Battery modules stacked in a vehicle are joined in series from pole to pole, and the last one to the unit above it; nine such joints a vehicle make 45 a year. The two poles lie 90 mm apart, centre to centre, with flat faces 20 mm across in one plane, each with an M8 thread; an insulating cap, 28 mm across, covers each screw head. The joint carries 160 A continuously in a pack of 614 V, under vibration, and a dropped tool must not find bare metal between the caps.

Flat faces in one plane allow a straight, flat bar, so nothing has to be bent. It is laser-cut from 4 mm copper, 25 mm wide and 115 mm long, with round ends that stay under the caps.

The width covers the 20 mm pole face. The section of 99 mm² carries 1.6 A/mm², and beside the hole, where 63 mm² is left, 2.5 A/mm². The resistance between the poles is about 16 µΩ, so the bar loses 160² × 16 µΩ = 0.4 W and stays cool without help.

The 9 mm holes give the M8 screws half a millimetre each way, for modules that don't stack exactly.

Two coats of epoxy powder insulate the bar. The contact faces at the ends are masked, and the caps cover what stays bare. On a sharp edge the powder draws thin as it melts, and a dropped tool could get through to the copper. So all outer edges are rounded to 1 mm before the bar is coated; the flat that remains, 23 mm wide, still covers the pole face.

The part in OpenSCAD (millimetres):

```openscad
// Module link.

$fn = 96;
eps = 0.01;

CLEAR_8 = 9;
MODULE_SIZE = [560, 300, 180];
POLE_Z = [45, 135];
BAR_W = 25;
BAR_T = 4;
BAR_EDGE = 1;  // radius of the outer edges: epoxy powder draws thin on sharp ones

// Through holes along z.
module holes(diameter, points) {
    for (p = points)
        translate([p[0], p[1], -eps])
            cylinder(d = diameter, h = BAR_T + 2 * eps);
}

// Round bar end with both rims rounded.
module bar_end() {
    rotate_extrude()
        intersection() {
            translate([-BAR_W / 2, 0])
                offset(r = BAR_EDGE)
                    offset(delta = -BAR_EDGE)
                        square([BAR_W, BAR_T]);
            square([BAR_W / 2, BAR_T]);
        }
}

module bus_bar(points) {
    last = len(points) - 1;
    difference() {
        union() {
            for (i = [0 : last - 1])
                hull() {
                    translate(points[i]) bar_end();
                    translate(points[i + 1]) bar_end();
                }
        }
        holes(CLEAR_8, [points[0], points[last]]);
    }
}

bus_bar([[0, 0], [0, MODULE_SIZE[2] + POLE_Z[0] - POLE_Z[1]]]);
```
